The two sides of our floor press need a tie near the ground that keeps them parallel while it is bolted up and moved. It runs between two upright steel end plates whose facing sides are 458 mm apart. Each plate is 94 wide, 48 high and 3 thick, with its lower edge 1 mm above the floor.

Two M10 bolt heads sit on the inner side of each plate, 25 mm above the floor and 25 mm either side of the centre. Keep 14 mm clear round each bolt's axis for a socket. No pressing force gets here, but somebody will stand on it: take 800 N in the middle. Oil and swarf drop on it from above. Quantity is 3,000 a year.

A length of stock angle does this with two saw cuts: 30 x 30 x 2 in S235, 458 long, with square ends that are welded to the plates. It weighs about 0.4 kg.

I set it ridge up, with the ridge 24 mm above the floor. Both legs then slope away below the bolt heads, 18 mm from each bolt's axis, so a socket goes on freely. Oil and swarf slide off instead of collecting in a trough, and the legs end just above the floor.

With its ends held by the welds, a person's 800 N gives 800 x 458 / 8 = 46 Nm. On a modulus of about 355 mm³ that is 130 MPa, against a yield of 235.

CAD program (build123d, mm):

```python
"""Spreader. Angle along x; origin at the middle of its heel, legs toward +y and +z.

In the press it is turned -135 degrees about x, so that the heel is the ridge, 24 above the floor.
"""

from build123d import *

CLEAR_W = 470
FOOT_T = 3
SPREADER_W = 30
SPREADER_T = 2
END_PLATE_T = 3
WEB_X = CLEAR_W / 2
FOOT_X = WEB_X - FOOT_T
SPREADER_X = FOOT_X - END_PLATE_T


def angle_section(leg, t, root=0):
    """An equal angle with its heel at the origin."""
    with BuildSketch() as section:
        Polygon((0, 0), (leg, 0), (leg, t), (t, t), (t, leg), (0, leg), align=None)
        if root:
            fillet(section.vertices().sort_by_distance((t, t, 0))[0], root)
    return section.sketch


with BuildPart() as spreader:
    extrude(Plane.YZ * angle_section(SPREADER_W, SPREADER_T), amount=SPREADER_X, both=True)

result = spreader.part
```
